This is the removable panel across the nose of a driverless truck, taken off for service. Datum: the nose plane, the midline and the floor. Two uprights back it, their faces 2 mm behind the nose plane from 198 to 228 mm out on each side. From there they slope back at 30°, and side covers take over 13 mm behind the plane, at 251.5 out. The uprights have M4 threads 211 out, at 210 and 510 high. Below, a skirt ends at 162, but its middle rises as a tab to 205, 200 wide at the foot and 160 at the top. The hood begins at 557. Keep even 2 mm seams; the uprights are welded, so the screws need room for adjustment. It carries only its own weight and the odd knock. Dry indoor use, 300 a year.

At 300 a year a pressing die does not pay, so the panel is 2 mm DC01, laser cut and folded. DC01 folds cleanly, and 2 mm fills the space between the nose plane and the uprights exactly.

The flat front is 458 wide. At each side a wing folds back 30° along the upright's slope and stops 2 mm short of the side cover's plane, measured along the slope. The wings hide the edge and stiffen the panel from top to bottom. The bends have a 6 mm inner radius.

The panel runs from 164 to 555, which leaves 2 mm to skirt and hood. A tapered notch in the lower edge clears the skirt's tab by 2 mm all round. If it were only the tab's outline made 2 mm higher and 2 mm wider on each side, the seam would grow from 1.9 mm at the foot to 2.7 mm at the rounded corners. So the notch is set off square to the tab's edges: it is 202.6 wide at the panel's lower edge and 162.6 at its top, before its corners are rounded to 12 mm.

The four screw holes are 5.5 mm for M4, a size larger than usual, which gives the panel 0.75 mm of play each way. With its bends at 228 out, where the uprights have theirs, it could use this only up and down: the wings would lie tight on the slopes of both uprights and bar any shift sideways, and the side seams would be 2.9 mm wide instead of 2. So each bend stands 1 mm further out, with its wing. This holds the wings 0.5 mm off the slopes, of which a sideways shift of 0.75 mm takes up 0.4, and the side seams come to 2 mm.

The model, in CadQuery:

```python
"""Front cover. The nose plane is at X = -335, and +X points into the truck; Y = 0 is the midline and Z = 0 the floor."""

import math
import cadquery as cq

SIDES = (-1, 1)  # the two sides of the midline

NOSE_X = -335
DECK_Z = 162
TAB_HALF, TAB_TOP, TAB_SLANT = 100, 205, 20
COVER_T = 2
COVER_TOP = 555
SEAM = 2
COVER_R = 6
DOOR_HALF, DOOR_STEP, STEP_ANGLE = 228, 13, 30
WING_OUT = 1  # each bend stands so far outside the upright's, which holds the wing 0.5 off the slope
COVER_SCREW_Z = (210, 510)
DOOR_SCREW_Y = 211
FRONT_HOLE = 5.5

DOOR_SCREWS = [(s * DOOR_SCREW_Y, z) for s in SIDES for z in COVER_SCREW_Z]


def nose_tab(gap):
    """The skirt's tab, or with a gap the notch that stands so far off its edges."""
    top_half = TAB_HALF - TAB_SLANT
    tab = (
        cq.Workplane("YZ", origin=(NOSE_X, 0, 0))
        .polyline([(TAB_HALF, DECK_Z), (top_half, TAB_TOP), (-top_half, TAB_TOP), (-TAB_HALF, DECK_Z)])
        .close()
    )
    if gap:
        tab = tab.offset2D(gap, "intersection")
    return tab.extrude(COVER_T).edges("|X and >Z").fillet(10 + gap)


def make_front_cover():
    low, bend = DECK_Z + SEAM, DOOR_HALF + WING_OUT
    angle = math.radians(STEP_ANGLE)
    wing = DOOR_STEP / math.sin(angle) - SEAM
    x, y = NOSE_X + wing * math.sin(angle), bend + wing * math.cos(angle)
    half = [
        (NOSE_X, bend),
        (x, y),
        (x + COVER_T * math.cos(angle), y - COVER_T * math.sin(angle)),
        (NOSE_X + COVER_T, bend - COVER_T * math.tan(angle / 2)),
    ]
    cover = (
        cq.Workplane("XY", origin=(0, 0, low))
        .polyline(half + [(px, -py) for px, py in half[::-1]])
        .close()
        .extrude(COVER_TOP - low)
    )
    cover = (
        cover.edges("|Z")
        .filter(lambda e: abs(e.Center().x - (NOSE_X + COVER_T)) < 0.01)
        .fillet(COVER_R)
    )
    cover = cover.edges("|Z and <X").fillet(COVER_R + COVER_T)
    holes = (
        cq.Workplane("YZ", origin=(NOSE_X, 0, 0))
        .pushPoints(DOOR_SCREWS)
        .circle(FRONT_HOLE / 2)
        .extrude(COVER_T)
    )
    return cover.cut(nose_tab(SEAM)).cut(holes)


result = make_front_cover()
```
